We need a cover for the middle of a fly reel's back. Four countersunk screws there, on a 13 mm circle, hold the reel's spindle; each leaves a countersink 5.8 mm across in the surface, with the head 0.1 mm below it. The cover has to hide all four and keep salt and sand off them, yet come away for service.

Take the flat back surface as datum. The spindle's end lies 0.2 mm below it, on the axis, with an M4 hole tapped 6.5 mm deep. The flat is 19 mm across, and beyond it the back falls away as a shallow cone.

There is no working load, only knocks and the angler's palm and clothing, so it must be smooth. It is the bright centre of the reel's back. 300 a year.

The countersinks reach 6.5 + 2.9 = 9.4 mm from the axis, so a 19 mm cap just covers them and fills the flat. It is turned from 316 stainless, which can be polished and needs no coating to chip off in salt.

An M4 stem is part of the cap, so no screw shows outside. It is 5.5 mm long and stops short of the end of the 6.5 mm thread, which lets the rim seat first. A relief 1.5 mm long and 3 mm in diameter under the head lets the thread run out cleanly and the face sit flat.

The rim is 1.7 mm high and rises into a cone with its tip rounded at 5 mm. The corner between rim and cone is rounded at 0.5 mm; left sharp, at 106°, it could catch a sleeve or scratch the palm. The rim's edge on the reel stays square, as it covers the countersinks by only 0.1 mm. The stem is threaded first; then soft jaws hold stem and rim while the cone and the rounded corner are turned.

CAD program (FreeCAD, mm):

```python
"""Back cap. The origin lies on the reel's flat back, and +z runs down into the reel, along the stem."""

import math

import FreeCAD as App
import Part
from FreeCAD import Vector

RELIEF_W = 1.5  # thread reliefs
EDGE = 0.4
CAP_D, CAP_RIM, CAP_CONE, CAP_TIP_R = 19, 1.7, 2.8, 5
CAP_CORNER_R = 0.5  # between rim and cone, where palm and sleeve rub
CAP_M = 4
CAP_STEM = 5.5
CAP_RELIEF_D = 3

# the rounded tip is tangent to the cone
slope = math.atan2(CAP_CONE, CAP_D / 2)
tip_centre = -CAP_RIM - CAP_CONE + CAP_TIP_R / math.cos(slope)


def tip_point(angle):
    """Point on the tip's arc, at an angle from the axis."""
    return Vector(CAP_TIP_R * math.sin(angle), 0, tip_centre - CAP_TIP_R * math.cos(angle))


tip = Part.Arc(tip_point(0), tip_point(slope / 2), tip_point(slope)).toShape()
outline = Part.makePolygon([
    tip_point(slope),
    Vector(CAP_D / 2, 0, -CAP_RIM),
    Vector(CAP_D / 2, 0, 0),
    Vector(CAP_RELIEF_D / 2, 0, 0),
    Vector(CAP_RELIEF_D / 2, 0, RELIEF_W),
    Vector(CAP_M / 2, 0, RELIEF_W),
    Vector(CAP_M / 2, 0, CAP_STEM - EDGE),
    Vector(CAP_M / 2 - EDGE, 0, CAP_STEM),
    Vector(0, 0, CAP_STEM),
    tip_point(0),
])
profile = Part.Face(Part.Wire([tip] + outline.Edges))
cap = profile.revolve(Vector(0, 0, 0), Vector(0, 0, 1), 360)

corner = [e for e in cap.Edges if all(abs(v.Z + CAP_RIM) < 1e-6 for v in e.Vertexes)]
result = cap.makeFillet(CAP_CORNER_R, corner)
Part.show(result)
```
